- Design the outermost fixed electrode of a variable vacuum capacitor. A moving cup slides into it without touching, and the overlap sets the capacitance.
- Datum: the inner face of the copper base, on which this electrode stands.
- The moving cup is 58 mm outside. Its rim travels between 4.5 and 19.5 mm above the datum, and may wander 0.06 mm sideways.
- With that rim at its lowest, this pair must give at least 44 pF. At its highest, the two must not overlap.
- A steel stem of 11.96 mm on the axis locates the electrode.
- The next fixed cup, 56 mm outside with a 2 mm corner radius, stands on this one's floor.
- The surrounding can is 63.4 mm inside and at the same potential.
- The gap sees 3 kV peak at 13.56 MHz; this pair's share of the current is about 8 A rms.
- It works in high vacuum, after furnace joining at 820 °C.
- Quantity: 2,000 a year.

Capacitance fixes the gap. A bore of 59 mm leaves 0.5 mm around the moving cup, and 14.5 mm of overlap gives 0.0556 × 14.5 / ln(59/58) = 47 pF. The field is 3 / 0.5 = 6 kV/mm, so the rim is electropolished: a burr there could start an arc.

The cup is 19 mm tall. That gives the 14.5 mm of overlap at one end of travel and leaves the moving rim 0.5 mm clear at the other.

It is deep-drawn from oxygen-free copper, which conducts well and suits the vacuum and the furnace. The 0.5 mm wall is far thicker than the 0.018 mm skin that carries the current, and makes the cup 60 mm outside, 1.7 mm clear of the can.

The corner radius is 1.5 mm inside, three thicknesses, which is easy to draw. It leaves the floor flat out to 56 mm, so the next cup sits down fully. A 12 mm centre hole locates the cup on the stem within 0.02 mm a side.

CAD program (CadQuery, mm):

```python
"""Fixed electrode A."""

import cadquery as cq

STEM_D = 12  # centres both electrode sets
FOIL, FOIL_R, GAP = 0.5, 1.5, 0.5
ELECTRODE_D, ELECTRODE_H = 60, 19  # the outermost cup


def electrode_size(n):
    """Diameter and height of cup n, counted from outside: even ones are fixed, odd ones move."""
    return ELECTRODE_D - 2 * n * (FOIL + GAP), ELECTRODE_H - n // 2 * FOIL


n = 0

d, h = electrode_size(n)
result = (
    cq.Workplane("XY")
    .circle(d / 2)
    .extrude(h)
    .faces("<Z")
    .edges()
    .fillet(FOIL_R + FOIL)
    .faces(">Z")
    .shell(-FOIL)
    .faces("<Z")
    .workplane(origin=(0, 0, 0))
    .hole(STEM_D)
)
```
